The rear wheel of each track turns on a fixed axle that must move to tension the track. We need the block that holds this axle from inside the hull and is pulled back by a jack screw.

Datum is the axle's normal position. The axle is M12 and comes through a slot in the 8 mm side plate, 12.5 wide, from 8.3 behind to 18.3 ahead. It travels from 2 behind to 12 ahead. The M6 jack screw comes from behind at axle height, 10 mm inside the plate. Its tip is 16 mm behind the datum.

Room, travel included: 38 behind, 39 ahead, 16 below and above, 25 inward.

The wheel can be pulled with 2 kN, 44 mm outside the plate. Water and grit get at the slot, so keep it covered. 600 a year.

This can be a plain bar: 6061, 20 x 30, sawn to 57 mm and drilled in a jig.

The M12 thread crosses the full 20 mm. The axle clamps plate and slider together, and that clamping must hold 2 kN × 44 mm = 88 N m, so I want all the thread there is.

The length comes from the slot. The bar reaches 25 ahead of the axle and 32 behind. At the rear end of the travel it still overlaps the slot's front by nearly 5 mm, and at the front end it overlaps the slot's rear by 12. The 30 mm height leaves 1 mm above and below.

The jack screw enters the rear end, in 20 mm of M6 thread. In the normal position 16 mm are engaged. Two kilonewtons are 100 MPa in the screw. The drilled hole stops short of the axle's thread.

The model, in CadQuery:

```python
"""Tension slider."""

import math
import cadquery as cq

PITCH = {6: 1}
CORE = {6: 5}
DRILL_POINT = 118
POST_X = 20
POST_Y = 30
SLIDER_L, SLIDER_EYE, JACK_TAP = 57, 25, 20  # length, reach ahead of the axle, depth of the jack screw's thread; the bar is POST_X thick and POST_Y high, and covers the slot over the whole travel


def tapped(start, m, length):
    """A blind tapped hole along +X, with its core hole and drill point."""
    r = CORE[m] / 2
    depth = length + math.ceil(3 * PITCH[m])
    tip = r / math.tan(math.radians(DRILL_POINT / 2))
    return (
        cq.Workplane("XY", origin=start)
        .polyline([(0, 0), (0, m / 2), (length, m / 2), (length, r), (depth, r), (depth + tip, 0)])
        .close()
        .revolve(360, (0, 0, 0), (1, 0, 0))
    )


slider = (
    cq.Workplane("XY")
    .box(SLIDER_L, POST_X, POST_Y)
    .translate((SLIDER_EYE - SLIDER_L / 2, 0, 0))
    .faces(">Y")
    .workplane(origin=(0, 0, 0))
    .hole(12)
    .cut(tapped((SLIDER_EYE - SLIDER_L, 0, 0), 6, JACK_TAP))
)

result = slider
```
